This part carries a column robot along two floor guides. Datum: the column's axis, x along the rail, y toward the far guide.

- Guide blocks, 70 × 112 mm, each with four M8 threads on 50 × 50 mm: at x = −540, −60, 420 on y = −350, and at x = −700, −500, −300 on y = 625. Their tops are level.
- The column's base, 790 × 610 mm, is held by M20 screws on 680 × 500 mm and 16 mm dowels at (290, 212) and (−290, −212).
- The rail drive's plate has M10 screws on 104 × 196 mm round (−840, 530). An 88 mm gearbox nose passes down there.
- End buffers, 40 mm across, meet it at x = −915 (y = −350 and 601) and x = 700 (y = ±350), centred 11.5 mm above the blocks.
- Worst load on the far guide: 7.2 kN.
- Cable duct, two cable clamps, lubricator, limit switch and an earth terminal also fasten to it. A grease hose passes down at (−800, 385), and the rail pinion's sheet guard is welded on underneath.
- 100 a year.

Blocks and base meet this part in two parallel planes, so a single flat plate does the job. It is plasma-cut from 25.4 mm S235. Welded ribs would bring distortion and take height.

Only a wing on the −x side reaches the far guide, since all three far blocks are there. Its bending is worst at the edge of the base, 320 mm from the guide. Counting only the 385 mm of width beside the base, the stress is 7,200 × 320 × 6 / (385 × 23.9²) = 63 MPa, and the sag about 0.9 mm.

Just the working faces are milled: two strips over the blocks, leaving 24.5 mm, and a seat 1.5 mm deep under the base. The block screws are sunk 9 mm, so their heads stay below the level of the unmilled top. The M20 and M10 holes are tapped through, which saves nuts underneath.

Two ears stand 35 mm ahead of the edge between them and meet the buffers with the plate's edge.

The model, in FreeCAD:

```python
"""Rail carriage."""

import FreeCAD as App
import Part
from FreeCAD import Vector

THICK_PLATE = 19.05
HEAVY_PLATE = 25.4
PITCH = {3: 0.5, 4: 0.7, 5: 0.8, 6: 1, 8: 1.25, 10: 1.5, 12: 1.75, 16: 2, 20: 2.5}
TAP_DRILL = {3: 2.5, 4: 3.3, 5: 4.2, 6: 5, 8: 6.8, 10: 8.5, 12: 10.2, 16: 14, 20: 17.5}
CLEAR = {3: 3.4, 4: 4.5, 5: 5.5, 6: 6.6, 8: 9, 10: 11, 12: 13.5, 16: 17.5, 20: 22}
COUNTERBORE = {4: 8, 5: 10, 6: 11, 8: 14, 10: 18, 12: 20, 16: 26}
CARRIAGE_EARTH = (590, 140)
BLOCK_HOLES = 50
RACK_MODULE = 2
NOSE_D = 88
RAIL_TEETH = 32
BUFFER_L = 40
SECTION_L, RAIL_END = 2880, 900
SECTION_X = (RAIL_END - SECTION_L / 2, RAIL_END - 1.5 * SECTION_L)
RAIL_START = RAIL_END - 2 * SECTION_L
BEAM_W = 101.6
NEAR_Y = -350
FAR_Y = 625
RACK_Y = 562
TIE_PITCH = 400
CAM_Y = 360
TROLLEY_X = (-880, 700)
TROLLEY_W = 776
WING_X = (-230, -10)
WING_Y = 663
NEAR_BLOCK_X, FAR_BLOCK_X = (-540, -60, 420), (-700, -500, -300)
TROLLEY_T, BLOCK_SEAT_W = 24.5, 80  # over the seats of the guide blocks
BASE_SEAT_L, BASE_SEAT_DEPTH = 820, 1.5  # milled flat under the base
RAIL_DRIVE = (-840, RACK_Y - RACK_MODULE * RAIL_TEETH / 2)
DRIVE_PLATE = (150, 230, THICK_PLATE)
DRIVE_PLATE_HOLES = (104, 196)
BLOCK_SINK = 9
EAR_X = RAIL_DRIVE[0] - DRIVE_PLATE[0] / 2
RAIL_RANGE = (RAIL_START + BUFFER_L - EAR_X, RAIL_END - BUFFER_L - TROLLEY_X[1])
PUMP_AT = (-775, 255)
PUMP_SCREW_Y = 86
GREASE_HOLE = (-800, 385)
STRAP_Y = (-200, 255)
STRAP_SCREW_X = (550, 612, 674)
CLAMP_X = (70, -340)
CLAMP_Y = 345
CLAMP_SCREW_Y = 22
BASE_BOLTS = (680, 500)
BASE_DOWELS = ((290, 212), (-290, -212))


def corners(length, width, x=0, y=0):
    return [(x + a * length / 2, y + b * width / 2) for a in (-1, 1) for b in (-1, 1)]


def row(pitch, count):
    return [pitch * (k - (count - 1) / 2) for k in range(count)]


def both(value):
    return -value, value


def drill(shape, points, diameter, depth):
    return shape.cut([Part.makeCylinder(diameter / 2, depth, Vector(x, y, TROLLEY_T - depth)) for x, y in points])


def tap(shape, points, size, depth):
    """Blind threads, drilled three pitches deeper."""
    shape = drill(shape, points, size, depth)
    return drill(shape, points, TAP_DRILL[size], depth + 3 * PITCH[size])


def counterbore(shape, points, size, depth, through):
    shape = drill(shape, points, COUNTERBORE[size], depth)
    return drill(shape, points, CLEAR[size], through)


def block(xs, ys, zs):
    return Part.makeBox(*(abs(b - a) for a, b in (xs, ys, zs)), Vector(min(xs), min(ys), min(zs)))


TIE_X = row(TIE_PITCH, 7)
CAMS = [(SECTION_X[1] + TIE_X[0], CAM_Y), (SECTION_X[0], CAM_Y)]  # the limit switch's cams, fixed to the floor rail
RAIL_SWITCH = ((CAMS[0][0] + CAMS[1][0] - sum(RAIL_RANGE)) / 2, CAM_Y)
NEAR_BLOCKS, FAR_BLOCKS = [(x, NEAR_Y) for x in NEAR_BLOCK_X], [(x, FAR_Y) for x in FAR_BLOCK_X]
BLOCK_SEATS = [(y - BLOCK_SEAT_W / 2, y + BLOCK_SEAT_W / 2) for y in (NEAR_Y, FAR_Y)]
TROLLEY_SCREWS = [p for x, y in NEAR_BLOCKS + FAR_BLOCKS for p in corners(BLOCK_HOLES, BLOCK_HOLES, x, y)]
STRAP_SCREWS = [(x, y) for y in STRAP_Y for x in STRAP_SCREW_X]
PUMP_SCREWS = [(PUMP_AT[0], PUMP_AT[1] + y) for y in both(PUMP_SCREW_Y)]
CLAMP_SCREWS = [(x, CLAMP_Y + y) for x in CLAMP_X for y in both(CLAMP_SCREW_Y)]


def carriage_blank():
    (x0, x1), (y0, y1) = TROLLEY_X, both(TROLLEY_W / 2)
    near_ear, far_ear = NEAR_Y + BEAM_W / 2, RAIL_DRIVE[1] - DRIVE_PLATE[1] / 2 - 10  # they meet the buffers
    plan = [(EAR_X, y0), (x1, y0), (x1, y1), (WING_X[1], y1), (WING_X[0], WING_Y), (EAR_X, WING_Y),
            (EAR_X, far_ear), (x0, far_ear), (x0, near_ear), (EAR_X, near_ear)]
    outline = Part.makePolygon([Vector(x, y, TROLLEY_T - HEAVY_PLATE) for x, y in plan + plan[:1]])
    plate = Part.Face(outline).extrude(Vector(0, 0, HEAVY_PLATE))
    plate = plate.makeFillet(15, [e for e in plate.Edges if e.BoundBox.ZLength > HEAVY_PLATE / 2])
    return drill(plate, [RAIL_DRIVE], NOSE_D + 8, HEAVY_PLATE)


top = TROLLEY_T
plate = carriage_blank()
for span in BLOCK_SEATS:
    plate = plate.cut(block((EAR_X, TROLLEY_X[1]), span, (-HEAVY_PLATE, 0)))
plate = plate.cut(block(both(BASE_SEAT_L / 2), both(WING_Y), (top - BASE_SEAT_DEPTH, top)))
plate = counterbore(plate, TROLLEY_SCREWS, 8, BLOCK_SINK, HEAVY_PLATE)
for points, diameter in (
    (corners(*BASE_BOLTS), 20),
    (BASE_DOWELS, 16),
    (corners(*DRIVE_PLATE_HOLES, *RAIL_DRIVE) + STRAP_SCREWS, 10),
    ([RAIL_SWITCH], 12),
    ([GREASE_HOLE], 9),
):
    plate = drill(plate, points, diameter, HEAVY_PLATE)
plate = tap(plate, PUMP_SCREWS + CLAMP_SCREWS + [CARRIAGE_EARTH], 6, 16)

result = plate
Part.show(result)
```
